This shaft carries the rotor of a servo motor that runs at 800 rpm and peaks at 6.9 N m. Positions are from the motor's flange face; minus is toward the rear.

- Drive end: plain, 14 k6, from 0 to 30 mm.
- Front bearing 6203 (17 mm bore), from -15 to -3 mm. It locates the shaft both ways.
- Rotor: a pack of punched sheets with a 20 mm bore, from -70 to -25 mm, with a 2.5 mm balancing plate at each end. It is pressed on from the rear.
- Rear bearing 6201 (12 mm bore), from -96 to -86 mm, outer ring floating.
- Resolver rotor: 9.52 mm bore, from -115.5 to -99.5 mm, held by an M4 screw in the shaft end.
- Stator bore: 50 mm.
- 3,000 a year.

The diameters step up from the rear to one collar, so everything behind it slides on from that end: 9.5 mm for the resolver, 12.01 for the rear bearing, a 17 mm neck, and 20.03 for the rotor. The 23 mm collar stops the front balancing plate on one side and the front bearing on the other. A circlip groove in the 17.01 mm journal, on the drive side of that bearing, locks it.

C45 is strong enough. At the 14 mm end, 6.9 N m makes 16T/πd³ = 13 MPa. Both ends are turned from bar and the seats ground between centres (not drawn), so that the rotor and both bearings share one axis. Punched bores scatter too much for a smooth press fit, so the rotor's seat gets a straight knurl, which is not drawn.

The shaft stops 0.5 mm short of the resolver rotor's rear face. The M4 screw's washer therefore clamps the resolver and not the shaft.

The model, in build123d:

```python
"""Motor shaft. Its z runs from the rear end, 115 mm behind the flange face, toward the drive end."""

import math
from build123d import *

PRESS = 0.03
BEARING_FIT = 0.01  # tight on m5 journals
LEAD = 0.5  # lead-in chamfer
EDGE = 0.3  # broken edge
PITCH = {2.5: 0.45, 3: 0.5, 4: 0.7, 5: 0.8, 6: 1, 8: 1.25}
DRILL_POINT = 140
B6203 = (17, 40, 12, 24.4)
B6201 = (12, 32, 10, 18.4)
CLIP17 = (1, 16.2, 1.1, 3.8, 2.3, 1.7, 3.3)
SHIELD_T = 8.5
HOUSING_L = 85
HOUSING_FRONT_X = -SHIELD_T
HOUSING_X = HOUSING_FRONT_X - HOUSING_L
REAR_X = HOUSING_X - SHIELD_T
FRONT_BEARING_X = -15
REAR_BEARING_X = -96
COVER_SEAT_DEPTH = 1
SHEET, SHEETS = 0.5, 90
STACK_L = SHEET * SHEETS
STACK_FRONT_X = -25
STACK_X = STACK_FRONT_X - STACK_L
ROTOR_BORE = 20
BALANCE_T = 2.5
MOTOR_SHAFT_D, MOTOR_SHAFT_L, COLLAR_D, NECK_D = 14, 30, 23, 17  # IEC 60072 shaft end 14 k6 x 30, plain
RESOLVER_L = 16
RESOLVER_BORE = 9.52
RESOLVER_PILOT = 1.5
RESOLVER_FRONT_X = REAR_X + COVER_SEAT_DEPTH + RESOLVER_PILOT
RESOLVER_X = RESOLVER_FRONT_X - RESOLVER_L
MOTOR_SHAFT_X = RESOLVER_X + 0.5
END_THREAD_DEPTH = 11


def outline(origin, *corners):
    """A half section as (radius, z), from corners (diameter, station) or (diameter, station, chamfer)."""
    spots = [Vector(c[0] / 2, c[1] - origin) for c in corners]
    points = []
    for k, (corner, spot) in enumerate(zip(corners, spots)):
        if len(corner) == 3:
            points += [spot + (other - spot).normalized() * corner[2] for other in (spots[k - 1], spots[(k + 1) % len(spots)])]
        else:
            points.append(spot)
    return [(p.X, p.Y) for p in points]


def half_section(points, radius=0):
    with BuildSketch(Plane.XZ) as section:
        Polygon(*points, align=None)
        if radius:
            fillet([v for v in section.vertices() if v.X > 0], radius)
    return section.sketch


def groove(diameter, floor, start, width):
    """The four corners of a groove, in the order in which an outline meets them."""
    return (diameter, start), (floor, start), (floor, start + width), (diameter, start + width)


def drilled_depth(size, thread):
    return thread + 3 * PITCH[size]


def tapped_hole(size, thread):
    """A blind tapped hole, down from z = 0, with its run-out and drill point."""
    core, depth = size - PITCH[size], drilled_depth(size, thread)
    point = core / 2 / math.tan(math.radians(DRILL_POINT / 2))
    with BuildPart() as hole:
        revolve(half_section(outline(0, (0, 0), (size, 0), (size, -thread), (core, -thread), (core, -depth), (0, -depth - point))))
    return hole.part


FRONT_JOURNAL, REAR_JOURNAL, ROTOR_SEAT, RESOLVER_JOURNAL = B6203[0] + BEARING_FIT, B6201[0] + BEARING_FIT, ROTOR_BORE + PRESS, RESOLVER_BORE - 0.02
MOTOR_SHAFT_OUTLINE = outline(
    MOTOR_SHAFT_X, (0, MOTOR_SHAFT_X), (RESOLVER_JOURNAL, MOTOR_SHAFT_X, LEAD), (RESOLVER_JOURNAL, RESOLVER_FRONT_X),
    (REAR_JOURNAL, RESOLVER_FRONT_X, EDGE), (REAR_JOURNAL, REAR_BEARING_X + B6201[2]), (NECK_D, REAR_BEARING_X + B6201[2], EDGE),
    (NECK_D, STACK_X - BALANCE_T - 1), (ROTOR_SEAT, STACK_X - BALANCE_T - 1, LEAD), (ROTOR_SEAT, STACK_FRONT_X + BALANCE_T),
    (COLLAR_D, STACK_FRONT_X + BALANCE_T), (COLLAR_D, FRONT_BEARING_X, EDGE), (FRONT_JOURNAL, FRONT_BEARING_X),
    *groove(FRONT_JOURNAL, CLIP17[1], FRONT_BEARING_X + B6203[2], CLIP17[2]), (FRONT_JOURNAL, 0, EDGE),
    (MOTOR_SHAFT_D, 0), (MOTOR_SHAFT_D, MOTOR_SHAFT_L, LEAD), (0, MOTOR_SHAFT_L))

with BuildPart() as shaft:
    revolve(half_section(MOTOR_SHAFT_OUTLINE))
    with Locations(Rot(180, 0, 0)):
        add(tapped_hole(4, END_THREAD_DEPTH), mode=Mode.SUBTRACT)

result = shaft.part
```
